- One half of the knee drive's housing on a walking exoskeleton; 200 a year, indoors.
- Datum: knee axis on the parting plane; x toward the ball screw, z toward the motor, mm.
- Other half: 4 mm dowels (92,70),(94.5,191); M5 threads (19,72),(29,116),(29,152),(80,52),(94,140). The first three pass a 23.2 thick thigh tongue, gripped between the halves.
- Joint: 21 thick crank, 1 mm thrust washer, 20×26×10 needle bearing, 32 mm cap outside.
- Motor face z=213, axis x=72: 34 mm pilot, 2.7 long; M4 at x=57 and 87, 15 from the plane. The outer ring of the ball screw's 30 mm thrust bearing stands on the housing at z=210; the screw's 15 mm collar passes through below it.
- Roller track: 18 wide, x=50, its round ends centred at z=62 and 193, floor 19 from the plane. Ball nut: 26 mm, x=72.
- Straight knee: the shank's nose stops near (13,31).
- Outside, M3: panel (94,60),(94.5,108),(94.5,156),(68,45); motor cover (94.5,171),(94.5,187); cable guide (68,155); cable clamp (12,50),(33,56); guard (24,-2.5),(56,17).
- Load: 7 kN between motor and joint, shared by both halves; 4.5 kN on the bearing.

The bearing, track and motor seats must agree with each other, so I mill the lid from 7075 plate: inside with its seats, then outside, then the motor face. Anodising protects it. A casting would need a pattern and the same machining.

The lid is 21 mm thick. Its room is 11.7 mm deep, 0.1 more than half the tongue. The parting faces therefore shut first, and the three tongue screws then draw the cheek onto the tongue. That leaves a 9.3 mm cheek, of which the cap's recess takes 1.5 mm. The bearing's seat is bored to 25.97 mm for a press fit.

The track pocket is 18.06 mm wide and leaves a 2 mm skin. Beside it the nut's way is at least 13.5 mm deep, which clears the nut by 0.5 mm or more. More pockets take out weight between the screws.

A land of solid metal stands in the room where the shank's nose arrives, so the straight knee stops on the housing and not on the screw. The motor's recess is 3 mm deep, so the 2.7 mm pilot never bottoms.

CAD program (FreeCAD, mm):

```python
"""Knee housing lid."""

import math
import FreeCAD as App
import Part
from FreeCAD import Vector

KNEE_TILT = 6.5
SCREW_X = 72                                            # joint axis to motor axis
NUT_D = 26
YOKE_X = 50
FLANGE = 213                                            # motor face above the joint
FLOOR = 83.5                                            # wall under the ball screw
PLATE = 21
HUB_R = 18.5
THRUST_WASHER, END_PLAY = (26.2, 36, 1), 0.05           # between crank and housing
HALF, ROOM, ROOF = 21, PLATE / 2 + THRUST_WASHER[2] + END_PLAY, 9   # housing half: thickness, depth of its room, wall under the motor
KNEE_ROOM = ROOM + END_PLAY                             # half the sleeve's tongue, which leaves the knee 0.2 of end play
TONGUE_PLAY = 0.1                                       # under the knee housing's lid, until its three screws draw the cheek onto the sleeve's tongue
ROLLER = (7, 16, 7.8)                                   # RSTO 5 track roller
JOINT_BEARING = (20, 26, 10)
CUP_PRESS = {"steel": 0.015, "aluminium": 0.03}         # seats of drawn cups, N6 and R6
TRACK_L = 131
TRACK_T = 1
TRACK_TOP = 20
TRACK_Y = 19
TRACK_PLAY, GREASE_PORT = 0.06, (8, 80)                 # the port lies under the side panel: diameter, distance from the motor face
KNEE_STOP = [(7.5, 26), (19, 35), (19, 41, 4.5), (7.5, 45, 3)]   # land that the shank's nose meets with the knee straight; it bars a finger from behind
GUARD_Y = 18
GUARD_SCREWS, GUARD_TAB, GUARD_WAY = [(24, -2.5), (56, 17)], 9, -59   # it goes on square to the housing's lower edge
PILOT_D = 34
PILOT_L = 3
MOTOR_HOLES = 15
COVER_SCREWS = [(22.5, -42), (22.5, -26)]               # from the motor face's centre
CAP_D = 32
CAP_SEAT = 1.5
NEAR_X, FAR_X, BOSS_R = 35, 101, 19                     # housing edges beside the ball screw, and its joint boss
HOUSING = [(0, 0, BOSS_R), (64, 28, 10), (FAR_X - 12, 58, 12), (FAR_X, 213, 0), (NEAR_X, 213, 0), (NEAR_X - 5, 167, -5),
           (25, 158, 4), (11, 103, -10), (21, 79, 10), (-9, 66, -20)]
CAVITY = [(39.5, 204, 4.5), (39.5, 168), (0, 168), (-40, 20), (-40, -40), (64, -40), (62, FLOOR, 1), (97, FLOOR, 4.5), (97, 133, 4.5), (88, 133, 3),
          (88, 147, 3), (97, 147, 4.5), (97, 184, 4.5), (88, 184, 3), (88, 204, 4.5)]
CHEEK_POCKETS = [[(27, 16, 5), (54, 32, 5), (54, 42, 5), (29, 42, 5)], [(72, 64, 5), (81, 64, 5), (81, 72, 5), (72, 72, 5)]]   # lightening
TONGUE_SCREWS = [(19, 72), (29, 116), (29, 152)]
CLOSING_SCREWS = [(94, 140), (80, 52)]
DOWELS = [(92, 70), (94.5, 191)]
PANEL_SCREWS = [(94, 60), (94.5, 108), (94.5, 156), (68, 45)]
CLIP_SCREW = (68, 155)
SADDLE_HOLES = 11
KNEE_SADDLE, KNEE_SADDLE_TURN = (22.5, 53), 15          # cable clamp under the driver box
SECTOR_R = 56
SHANK_MOUTH = -240
HORN_THROAT, HORN_TIP = (-19, 37, -5.5), (-20.6, 47.3, 4.5)   # the sector's horn stays under the guard's rim with the knee folded
SHANK_CLAMP = (16, -227)
PITCH = {3: 0.5, 4: 0.7, 5: 0.8, 6: 1, 8: 1.25, 18: 1}


def sin(a):
    return math.sin(math.radians(a))


def cos(a):
    return math.cos(math.radians(a))


def polar(r, a):
    return r * cos(a), r * sin(a)


def turn(p, a):
    """A point (x, y, ...) turned about the origin."""
    return (p[0] * cos(a) - p[1] * sin(a), p[0] * sin(a) + p[1] * cos(a), *p[2:])


def on_knee(*p):
    """From the knee drive's frame to the thigh's."""
    return turn((-p[0], *p[1:]), KNEE_TILT)


def path(points, radii):
    """Closed straights through the points, with a radius at each corner."""
    points, corners = [Vector(*p) for p in points], []
    for k, (p, r) in enumerate(zip(points, radii)):
        if not r:
            corners.append((p, None, p))
            continue
        a, b = (points[k - 1] - p).normalize(), (points[(k + 1) % len(points)] - p).normalize()
        half = math.acos(a.dot(b)) / 2
        corners.append((p + a * (r / math.tan(half)), p + (a + b).normalize() * (r / math.sin(half) - r), p + b * (r / math.tan(half))))
    return joined(corners)


def joined(corners):
    edges = []
    for k, (start, middle, end) in enumerate(corners):
        if middle is not None:
            edges.append(Part.Arc(start, middle, end).toShape())
        following = corners[(k + 1) % len(corners)][0]
        if (following - end).Length > 1e-6:
            edges.append(Part.LineSegment(end, following).toShape())
    return Part.Wire(edges)


def outline(corners):
    """A face from corners (x, y) or (x, y, radius)."""
    return Part.Face(path([c[:2] for c in corners], [c[2] if len(c) > 2 else 0 for c in corners]))


def hull(circles):
    """A face from tangents round circles (x, y, r), anticlockwise; a negative radius is a hollow."""
    normals = []
    for (x, y, r), (u, v, s) in zip(circles, circles[1:] + circles[:1]):
        normals.append(math.degrees(math.atan2(v - y, u - x) - math.acos((r - s) / math.hypot(u - x, v - y))))
    corners = []
    for k, (x, y, r) in enumerate(circles):
        a, b = normals[k - 1], normals[k]
        middle = a + (b - a) % 360 / 2 if r > 0 else a - (a - b) % 360 / 2
        start, crown, end = (Vector(x, y, 0) + Vector(*polar(r, t)) for t in (a, middle, b))
        corners.append((start, crown if r else None, end))
    return Part.Face(joined(corners))


def oblong(x0, x1, y0, y1, r=0):
    return outline([(x0, y0, r), (x1, y0, r), (x1, y1, r), (x0, y1, r)])


def centred(w, h, r=0, x=0, y=0):
    return oblong(x - w / 2, x + w / 2, y - h / 2, y + h / 2, r)


def slot(a, b, width):
    return hull([(*a, width / 2), (*b, width / 2)])


def along_y(sketch, y0, y1):
    """Extrudes a face drawn in (x, z)."""
    upright = sketch.rotated(Vector(0, 0, 0), Vector(1, 0, 0), 90)
    return upright.translated(Vector(0, y0, 0)).extrude(Vector(0, y1 - y0, 0))


def hole(at, way, d, depth, kind="drill", lead=0.0, thread=0.0):
    """A hole from its mouth: "drill", "flat" (counterbore), "ream", "bore" (bearing seat) or "tap" (threaded so deep); lead is its chamfer."""
    r = d / 2
    core = {"tap": r - PITCH.get(d, 0) / 2, "ream": r - 0.1}.get(kind, r)
    full, end = (thread if kind == "tap" else depth), depth + (kind == "ream")
    tip = 0 if kind in ("flat", "bore") else core * math.tan(math.radians(20))
    profile = [(0, 0), (r + lead, 0), (r, lead), (r, full), (core, full), (core, end), (0, end + tip)]
    points = [Vector(x, 0, z) for x, z in dict.fromkeys(profile)]
    tool = Part.Face(Part.makePolygon(points + points[:1])).revolve(Vector(0, 0, 0), Z, 360)
    tool.Placement = App.Placement(Vector(*at), App.Rotation(Z, way))
    return tool


def tapped(at, way, d, thread):
    return hole(at, way, d, thread + 2.5 * PITCH[d], "tap", thread=thread)


Y = Vector(0, 1, 0)
Z = Vector(0, 0, 1)


def shank_outline():
    """Circles round the shank, from its hub over the horn and the nose that carries the crank pin."""
    z = SHANK_CLAMP[1]
    return [(0, 0, HUB_R), HORN_THROAT, HORN_TIP, (0, 0, SECTOR_R), (-21, -61, -8), (-23, -86, -10), (-39, -111, 7), (-41, -131, 7), (-25, -162, -12),
            (-21, -203, -8), (-14, z + 10, 3), (-14, SHANK_MOUTH + 3, 3), (21, SHANK_MOUTH + 3, 3), (21, z + 10, 3), (21, -203, -8), (53, -70, -40)]


def guard_tab(x, z, play=0):
    u, w = polar(8, GUARD_WAY)
    return slot((x, z), (x + u, z + w), GUARD_TAB + 2 * play)


top, face, inward, room = FLANGE, -HALF, Y, KNEE_ROOM + TONGUE_PLAY

part = along_y(hull(HOUSING), 0, face)
part = part.makeChamfer(1.5, [e for e in part.Edges if abs(e.CenterOfMass.y - face) < 1e-3])
part = part.cut(along_y(outline(CAVITY), 0, -room))
track = slot((YOKE_X, top - TRACK_TOP - TRACK_L), (YOKE_X, top - TRACK_TOP), ROLLER[1] + 2 * TRACK_T + TRACK_PLAY)
part = part.cut(along_y(track, 0, -TRACK_Y))
part = part.cut(along_y(oblong(63, 84, FLOOR, top - ROOF, 4.5), 0, -(NUT_D / 2 + 0.5)))   # way of the ball nut
for z0, z1 in [(FLOOR + 4, CLIP_SCREW[1] - 5), (CLIP_SCREW[1] + 5, top - 16)]:
    part = part.cut(along_y(oblong(63, 86, z0, z1, 6), 0, -TRACK_Y))   # lightening
for pocket in CHEEK_POCKETS:
    part = part.cut(along_y(hull(pocket), 0, -(HALF - 3)))

shank = along_y(hull([on_knee(*c) for c in reversed(shank_outline())]), 1, -room - 1)
part = part.fuse(along_y(outline(KNEE_STOP), 0, -room).cut(shank)).removeSplitter()
for x, z in GUARD_SCREWS:
    part = part.cut(along_y(guard_tab(x, z, 0.2), -GUARD_Y, face))
    part = part.cut(tapped((x, -GUARD_Y, z), inward, 3, GUARD_Y - ROOM + 1.1))
for s in (-1, 1):
    x, z = polar(s * SADDLE_HOLES, KNEE_SADDLE_TURN)
    part = part.cut(tapped((KNEE_SADDLE[0] + x, face, KNEE_SADDLE[1] + z), inward, 3, 7))

part = part.cut(along_y(centred(16, 30, 0, SCREW_X, top), 0, -8))
part = part.cut(Part.makeCylinder(PILOT_D / 2, PILOT_L, Vector(SCREW_X, 0, top - PILOT_L)))
part = part.cut(Part.makeCylinder(23 / 2, PILOT_L + 0.5, Vector(SCREW_X, 0, top - PILOT_L - 0.5)))   # frees the thrust bearing's inner ring
part = part.cut(hole((0, -room, 0), -inward, JOINT_BEARING[1] - CUP_PRESS["aluminium"], HALF - room + 0.5, "bore", 0.5))
part = part.cut(hole((0, face, 0), inward, CAP_D, CAP_SEAT, "bore"))
part = part.cut(hole((SCREW_X, face, top - GREASE_PORT[1]), inward, GREASE_PORT[0], HALF - TRACK_Y + 1))
for x, z in DOWELS:
    part = part.cut(hole((x, 0, z), -inward, 4.02, 7, "ream", 0.3))
for x, z in TONGUE_SCREWS + CLOSING_SCREWS:
    wall = HALF - room if (x, z) in TONGUE_SCREWS else HALF
    part = part.cut(hole((x, face + wall, z), -inward, 5.3, wall + 1))
    part = part.cut(hole((x, face, z), inward, 9, 5.5, "flat"))
for x, z in PANEL_SCREWS + [(SCREW_X + x, top + z) for x, z in COVER_SCREWS] + [CLIP_SCREW]:
    part = part.cut(tapped((x, face, z), inward, 3, 6.2))
for x in (-MOTOR_HOLES, MOTOR_HOLES):
    part = part.cut(tapped((SCREW_X + x, -MOTOR_HOLES, top), -Z, 4, 9))

result = part.removeSplitter()
Part.show(result)
```
